Drive trays stacked 16.1 mm apart leave a gap between their plastic fronts, and this piece closes it electrically. Take x from the tray's centreline, y rearward and z from the underside. The plastic front fills z = 0.1 to 15.5 and runs forward from y = -0.7. A steel plate behind it, z = 0.5 to 15.1, has its rear face at y = -0.2 and is the earth to join. Air holes in the plate at x = -30.3 to -24.5 and -22 to -2.7 must stay open. Stake heads, 3.2 mm across, stand on it at x = -32.3, -28.3 and 19.9, z = 2.4 and 13.1. Above lies either the cage or the next tray's plastic underside, which offers no metal of its own. Trays are swapped up to 500 times; 300,000 pieces a year are wanted.

The gap is 0.7 mm, and the next tray's underside is plastic, so the strip must bring both the spring and the surface it presses on. It wraps the front as a C: fingers on top, a flat landing underneath to y = -11.

I use 0.1 mm stainless spring strip 301, from a high-speed progressive die. Thirteen cuts divide the top into 14 fingers. Each arches to z = 16.5 and is pressed 0.4 mm at the 16.1 mm pitch. As a strip held at its root and propped at its tip, 9.1 mm apart, it strains about 10 × 0.1 × 0.4 / 9.1² = 0.5 %, which needs hard strip; set after 500 swaps is to be tested.

Behind the plate only three straps join top and bottom, 2.4, 9 and 9 mm wide. The narrow one fits between the two groups of air holes. Cut-outs clear the stake heads.

The part in FreeCAD (millimetres):

```python
"""Finger strip."""

import math

import FreeCAD as App
import Part
from FreeCAD import Vector

DRIVE_W = 69.85
SHEET = 0.5
HEIGHT = 15.5
MID = HEIGHT / 2
LINER_X = (DRIVE_W + 0.35) / 2
PLAY = 0.2
RAIL_IN = LINER_X + SHEET
HEAD_D = 3.2
PLATE_Y = -0.2
FOIL, FOIL_R = 0.1, 0.4
STRIP_X, STRIP_TAB_X, STRIP_LIP = (-32.3, 35), -33.4, 14.5
STRAPS, LANDING_Y = [(-24.4, -22), (0, 9), (24, 33)], -11  # the strip runs down the vent plate and under the bezel, where the next tray's fingers land
FINGER_ROOT, FINGER_CREST, FINGER_TIP, FINGER_RISE, FINGER_R = -2.6, -6.8, -11.7, 1.1, 6
SLOT_X, SLOT_PITCH, SLOTS, SLOT_W, END_SLITS = 3, 5.15, 11, 1.7, (-27.6, 33)
REAR_ROW, FRONT_ROW, NOTCH_Y, SLIT = (-2, -0.9), (-4.8, -3.8), -8.8, 0.3
FRONT = -15.3
LATCH_PIVOT = (19.9, -3.8)
CORING = (-32.3, -28.3, -6.5, -2.2)
BEZEL_PEGS = [(x, MID + side * 5.35) for x in (*CORING[:2], LATCH_PIVOT[0]) for side in (-1, 1)]


def box(x0, x1, y0, y1, z0, z1):
    """A box by its faces."""
    corner = Vector(min(x0, x1), min(y0, y1), min(z0, z1))
    return Part.makeBox(abs(x1 - x0), abs(y1 - y0), abs(z1 - z0), corner)


def opening(x0, x1, y0, y1):
    """A cutter through the top of the strip, with rounded corners."""
    cutter = box(x0, x1, y0, y1, top, top + depth)
    upright = [e for e in cutter.Edges if abs(e.tangentAt(e.FirstParameter).z) > 0.9]
    return cutter.makeFillet(FOIL, upright)


def bent(points, radii, thickness):
    """The section of a strip along its middle line, with these inside radii."""
    along = [(q - p).normalize() for p, q in zip(points, points[1:])]
    across = [Vector(0, -d.z, d.y) * (thickness / 2) for d in along]

    # points of the middle line, each with its step to the face of the strip
    line = [(points[0], across[0])]
    for i, r in enumerate(radii):
        corner, a, b = points[i + 1], along[i], along[i + 1]
        radius = r + thickness / 2
        half = a.getAngle(b) / 2
        setback = radius * math.tan(half)
        middle = corner + (b - a).normalize() * (radius / math.cos(half) - radius)
        line += [
            (corner - a * setback, across[i]),
            (middle, (across[i] + across[i + 1]).normalize() * (thickness / 2)),
            (corner + b * setback, across[i + 1]),
        ]
    line.append((points[-1], across[-1]))

    there = [p + n for p, n in line]
    back = [p - n for p, n in reversed(line)]
    section = []
    for face, following in ((there, back), (back, there)):
        for i in range(1, len(face) - 1, 3):
            start, middle, end = face[i:i + 3]
            section += [Part.LineSegment(face[i - 1], start), Part.Arc(start, middle, end)]
        section += [Part.LineSegment(face[-2], face[-1]), Part.LineSegment(face[-1], following[0])]
    return Part.Face(Part.Wire([s.toShape() for s in section]))


y, z = PLATE_Y + FOIL / 2, HEIGHT + FOIL / 2
middle_line = [(LANDING_Y, FOIL / 2), (y, FOIL / 2), (y, z), (FINGER_ROOT, z), (FINGER_CREST, z + FINGER_RISE), (FINGER_TIP, z - FOIL)]
strip = bent(
    [Vector(STRIP_TAB_X, v, w) for v, w in middle_line],
    [FOIL_R] * 3 + [FINGER_R],
    FOIL,
).extrude(Vector(STRIP_X[1] - STRIP_TAB_X, 0, 0))

top = HEIGHT - 0.1
depth = 2 * FINGER_RISE
slot = box(-SLOT_W / 2, SLIT - SLOT_W / 2, sum(FRONT_ROW) / 2, FRONT, top, top + depth)
for row in (REAR_ROW, FRONT_ROW, (NOTCH_Y, FRONT)):
    slot = slot.fuse(opening(-SLOT_W / 2, SLOT_W / 2, *row))
slot = slot.removeSplitter()
for i in range(SLOTS):
    strip = strip.cut(slot.translated(Vector(SLOT_X + (i - (SLOTS - 1) / 2) * SLOT_PITCH, 0, 0)))
for x in END_SLITS:
    for row in (REAR_ROW, (FRONT_ROW[1], FRONT)):
        strip = strip.cut(opening(x - SLIT, x + SLIT, *row))
strip = strip.cut(box(STRIP_TAB_X, STRIP_X[0], FRONT_ROW[0], FRONT, top, top + depth))
strip = strip.cut(opening(STRIP_X[0], STRIP_X[0] + SLOT_W, *REAR_ROW))

# between its lips, only the straps for the spot welds stay
window = box(-RAIL_IN, RAIL_IN, y - FOIL, y + FOIL, HEIGHT - STRIP_LIP, STRIP_LIP)
for x0, x1 in STRAPS:
    window = window.cut(box(x0, x1, y - FOIL, y + FOIL, 0, HEIGHT))
strip = strip.cut(window)
# room for the stakes' heads
room = (HEAD_D + PLAY) / 2
for px, pz in BEZEL_PEGS:
    strip = strip.cut(box(px - room, px + room, y - FOIL, y + FOIL, pz - room, pz + room))

result = strip.removeSplitter()
Part.show(result)
```
